This gear takes power from a toy's motor to the upright shaft of its propeller, and runs loose on a fixed 2 mm steel axle. The motor's pinion has 12 teeth of module 0.5, shifted +0.3 module, lies 13 mm below the axle and turns at 10,300 rpm. The propeller's crown gear has 24 teeth that point down; its pitch plane lies 2.5 mm above the axle, and its teeth stand 5.9 to 7 mm behind the upright axis. Stops in the gear case hold the gear between 4.55 and 9.75 mm behind that axis. The propeller should turn at about 1,300 rpm and slips at 3 mN m. It is greased for life, and 200,000 are needed each year.

Two meshes on one axle call for a compound gear. On 13 mm centres, 40 teeth match the 12-tooth pinion, with a shift of −0.3 module to suit it, and the gear turns at 3,090 rpm. The crown's pitch plane at 2.5 mm fixes the second ring at 10 teeth, which gives 3,090 × 10 / 24 = 1,290 rpm.

The loads are tiny. A slipping propeller asks 3 × 10 / 24 = 1.25 mN m, or 0.5 N at the small teeth, so the wheel needs only a 2 mm face. The small ring is 2.9 mm long and passes the crown's teeth at both ends, so its exact place on the axle doesn't matter. Together they are 4.9 mm long and float 0.15 mm at each end between the stops.

Acetal slides well on steel. The bore is 2.12 mm and leaves 0.8 mm of wall under the small teeth. Both rings are moulded in one half of the tool, so they run true to each other.

The model, in CadQuery:

```python
"""Propeller gear, drawn along its axle with y up. z = 0 is the wheel's back, 9.6 mm behind the upright axis, and z points toward that axis."""

import math
import cadquery as cq

MODULE, PRESSURE_ANGLE, BACKLASH = 0.5, 20, 0.07
PINION = 12
WHEEL = 40
SMALL_PINION = 10
SHIFT = {PINION: 0.3, WHEEL: -0.3}  # in modules; it thickens the roots of the motor's pinion, and the wheel makes up for it
FACE = 2
SMALL_PINION_L = 2.9
AXLE_D = 2
RUN_FIT = 0.12


def polar(radius, degrees):
    return radius * math.cos(math.radians(degrees)), radius * math.sin(math.radians(degrees))


def level(z):
    return cq.Workplane("XY", origin=(0, 0, z))


def teeth(plane, count, gap_on_top=False):
    """An involute gear's outline, with a tooth or a gap on top. Shifted gears have round roots."""
    pitch, angle, shift = MODULE * count / 2, math.radians(PRESSURE_ANGLE), MODULE * SHIFT.get(count, 0)
    base, root, tip = pitch * math.cos(angle), pitch + shift - 1.25 * MODULE, pitch + shift + MODULE
    thick = math.pi * MODULE / 2 + 2 * shift * math.tan(angle) - BACKLASH

    def half(radius):
        roll = math.acos(min(base / radius, 1))
        return math.degrees(thick / (2 * pitch) + math.tan(angle) - angle - math.tan(roll) + roll)

    start, step = max(base, root), 360 / count
    mid = (start + tip) / 2
    first = 90 + step * gap_on_top / 2
    outline = plane.moveTo(*polar(start, first - half(start)))
    for k in range(count):
        middle = first + step * k
        near, far = middle + half(start), middle + step - half(start)
        outline = (
            outline.threePointArc(polar(mid, middle - half(mid)), polar(tip, middle - half(tip)))
            .lineTo(*polar(tip, middle + half(tip)))
            .threePointArc(polar(mid, middle + half(mid)), polar(start, near))
        )
        if shift:
            outline = outline.threePointArc(polar(root, middle + step / 2), polar(start, far))
        else:
            outline = outline.lineTo(*polar(root, near)).lineTo(*polar(root, far)).lineTo(*polar(start, far))
    return outline.close()


def toothed(count, z0, z1, gap_on_top=False):
    return teeth(level(z0), count, gap_on_top).extrude(z1 - z0)


gear = (
    toothed(WHEEL, 0, FACE, True)
    .union(toothed(SMALL_PINION, FACE, FACE + SMALL_PINION_L))
    .faces("<Z")
    .workplane(origin=(0, 0, 0))
    .hole(AXLE_D + RUN_FIT)
)

result = gear
```
